Please design the rear closure of a 40 mm air cylinder, 300 a year, for 10 bar and 15 in test. Datum: axis, z rearward from the barrel's end, y up.

Barrel: 40 mm bore, M6 threads at (±20, ±20), a 2.5 mm clocking pin standing 3 mm out at (17.5, -15).

At (-20, 20) a hollow M6 screw feeds air into the barrel's wall. Its head is 10 mm wide and 12.1 long, sits on a 1 mm sealing washer and must end 0.6 mm behind the cap. A second hose elbow, M7 with 5 mm of thread and a face seal, feeds the chamber.

The piston stops at z -7 on an elastic ring, 34.2 mm across its root, 33 across its face, 3 thick. Its nut, 18.5 mm across, comes to z 0.6 and the rod's end to z 2.5.

A plate at y -26 holds the cap with M6 screws entering 12.4 mm at x ±10, z 7.5, and a 5 mm dowel entering 6 mm at x 0. The cylinder's other end is already fixed lengthwise.

Two air ways, a stop and a foot have to fit in one 15 mm flange. At 300 a year it is turned from 6061-T6 bar and milled to 52 mm square, with no casting tool to pay for.

The spigot is 39.94 mm wide and 6 long, with an O-ring groove and a 2 mm dovetailed recess for the elastic ring. Behind that, a pocket 22 mm wide reaches z 4, which leaves 1.5 mm beyond the rod's end.

The M7 port is on the axis and opens straight into this pocket. At the fourth corner a recess 10.5 mm wide and 12.5 deep takes the hollow screw's head and its washer. The 2.5 mm floor left under them rests on the barrel, with an O-ring seat 0.8 mm deep on that side.

Underneath are two M6 threads, 14 mm deep, and a slot for the dowel. The slot is 7 mm long and 5.05 wide: it holds the cap sideways but lets the cylinder's length vary.

CAD program (FreeCAD, mm):

```python
"""Rear cap."""

import math
import FreeCAD as App
import Part
from FreeCAD import Vector

PITCH = {3: 0.5, 5: 0.8, 6: 1, 8: 1.25, 10: 1.5}
CLEAR = {3: 3.4, 5: 5.5, 6: 6.6, 8: 9}
EDGE, LEAD_IN = 0.3, 0.5
DRILL_POINT = 140
QUARTERS = ((1, 1), (1, -1), (-1, -1), (-1, 1))
DOWEL_D = 5
DOWEL_SLOT = 7
DOWEL_PLAY = 0.05
BORE = 40
CAP = 52
CAP_T = 15
CAP_SCREWS, CAP_BORE, CAP_BORE_DEPTH = 40, 10.5, 6.5
CORNERS = [(i * CAP_SCREWS / 2, j * CAP_SCREWS / 2) for i, j in QUARTERS]
AIR_CORNER = CORNERS[3]  # this lobe carries the air to the front chamber, with an O-ring at each end
AIR_WASHER = (8, 10, 1)
AIR_HOLE = 6.4
CLOCK_AT = (17.5, -15)
CLOCK_D = 2.5
CLOCK_DEPTH = 4
CLOCK_DRILL = 2.3
CLOCK_PLAY = 0.04
FOOT_Y = 10
REAR_FOOT_THREAD = 14
DOWEL_DEPTH = 7
TAP_RUN = 3  # pitches drilled beyond a blind thread
SPIGOT_D = BORE - 0.06
REAR_SPIGOT = 6
CAP_GROOVE_D = 36.8
CAP_GROOVE_W = 2.7
CAP_GROOVE_AT = 1.6
BUFFER_D = 34
BUFFER_SEAT = 2
BUFFER_LIP = 0.4
NUT_ROOM_D, NUT_ROOM = 22, 10
PORT_D, PORT_PITCH, PORT_THREAD = 7, 1, 7.5  # M7 face-sealed port (ISO 16030): 6 of full thread, and the lead of a bottoming tap
PORT_DRILL = PORT_D - PORT_PITCH
AIR_SEAT = 11.5
AIR_RING_SEAT_D = 8.6
AIR_RING_SEAT = 0.8
X, Z = Vector(1, 0, 0), Vector(0, 0, 1)


def section(points):
    """Half section through the z axis, from (radius, z) corners."""
    corners = [Vector(r, 0, z) for r, z in points]
    return Part.Face(Part.makePolygon(corners + corners[:1]))


def turned(half):
    """The solid of revolution of a half section."""
    return half.revolve(Vector(0, 0, 0), Z, 360)


def band(inner, outer, z0, z1):
    """Half section of a ring or groove between two diameters."""
    return section([(inner / 2, z0), (outer / 2, z0), (outer / 2, z1), (inner / 2, z1)])


def point_of(d):
    """Height of a drill's point."""
    return d / 2 / math.tan(math.radians(DRILL_POINT / 2))


def blind_hole(d, depth, thread, thread_depth):
    """A drilled hole from z = 0 downward, its upper part tapped or reamed to the diameter `thread`."""
    mouth = [(thread / 2, 0), (thread / 2, -thread_depth), (d / 2, -thread_depth)]
    return turned(section([(0, 0), *mouth, (d / 2, -depth), (0, -depth - point_of(d))]))


def tapped(m, depth):
    return blind_hole(m - PITCH[m], depth + TAP_RUN * PITCH[m], m, depth)


def reamed(drill, d, depth):
    return blind_hole(drill, depth + 1, d, depth)


def counterbored(x, y, d, bore_d, bore_depth):
    """A hole through the flange, counterbored from its top."""
    top = Vector(x, y, CAP_T)
    hole = Part.makeCylinder(d / 2, CAP_T, top, -Z)
    return hole.fuse(Part.makeCylinder(bore_d / 2, bore_depth, top, -Z))


def buffer_seat(face, inward):
    """Half section of the dovetailed recess that holds a buffer, from the face at that z."""
    lip, floor = BUFFER_D / 2 - BUFFER_LIP, face + inward * BUFFER_SEAT
    return section([(0, face), (lip + EDGE, face), (lip, face + inward * EDGE), (BUFFER_D / 2, floor), (0, floor)])


def underside(z):
    """The face of a cap that stands on the plate, at z along the cylinder."""
    return App.Placement(Vector(0, -CAP / 2, z), App.Rotation(X, 90))


def slot(length, width, depth):
    """A slot along y, from z = 0 downward."""
    r, h = width / 2, (length - width) / 2
    a, b, c, d = Vector(r, -h, 0), Vector(r, h, 0), Vector(-r, h, 0), Vector(-r, -h, 0)
    outline = Part.Wire([
        Part.LineSegment(a, b).toShape(),
        Part.Arc(b, Vector(0, h + r, 0), c).toShape(),
        Part.LineSegment(c, d).toShape(),
        Part.Arc(d, Vector(0, -h - r, 0), a).toShape(),
    ])
    return Part.Face(outline).extrude(Vector(0, 0, -depth))


flange = Part.makeBox(CAP, CAP, CAP_T, Vector(-CAP / 2, -CAP / 2, 0))
flange = flange.makeChamfer(EDGE, [e for e in flange.Edges if abs(e.CenterOfMass.z - CAP_T / 2) < 1e-3])
flange = flange.makeChamfer(EDGE, [e for e in flange.Edges if abs(e.CenterOfMass.z - CAP_T) < 1e-3])

spigot = Part.makeCylinder(SPIGOT_D / 2, REAR_SPIGOT, Vector(0, 0, -REAR_SPIGOT))
spigot = spigot.makeChamfer(LEAD_IN, [e for e in spigot.Edges if abs(e.CenterOfMass.z + REAR_SPIGOT) < 1e-3])

cap = flange.fuse(spigot).removeSplitter()
cap = cap.cut(turned(band(CAP_GROOVE_D, BORE, -CAP_GROOVE_AT - CAP_GROOVE_W, -CAP_GROOVE_AT)))
cap = cap.cut(turned(buffer_seat(-REAR_SPIGOT, 1)))
cap = cap.cut(Part.makeCylinder(NUT_ROOM_D / 2, NUT_ROOM, Vector(0, 0, -REAR_SPIGOT)))

for x, y in CORNERS[:3]:
    cap = cap.cut(counterbored(x, y, CLEAR[6], CAP_BORE, CAP_BORE_DEPTH))
# the middle port feeds the rear chamber; the front chamber's port is in the air screw, whose head fills the fourth corner
cap = cap.cut(counterbored(0, 0, PORT_DRILL, PORT_D, PORT_THREAD))
cap = cap.cut(counterbored(*AIR_CORNER, AIR_HOLE, CAP_BORE, AIR_SEAT + AIR_WASHER[2]))
cap = cap.cut(Part.makeCylinder(AIR_RING_SEAT_D / 2, AIR_RING_SEAT, Vector(*AIR_CORNER, 0)))

clock = App.Placement(Vector(*CLOCK_AT, 0), App.Rotation(X, 180))
cap = cap.cut(reamed(CLOCK_DRILL, CLOCK_D + CLOCK_PLAY, CLOCK_DEPTH).transformed(clock.toMatrix()))

foot = underside(CAP_T / 2)
for x in (-FOOT_Y, FOOT_Y):
    at = foot * App.Placement(Vector(x, 0, 0), App.Rotation())
    cap = cap.cut(tapped(6, REAR_FOOT_THREAD).transformed(at.toMatrix()))
cap = cap.cut(slot(DOWEL_SLOT, DOWEL_D + DOWEL_PLAY, DOWEL_DEPTH).transformed(foot.toMatrix()))

result = cap.removeSplitter()
Part.show(result)
```
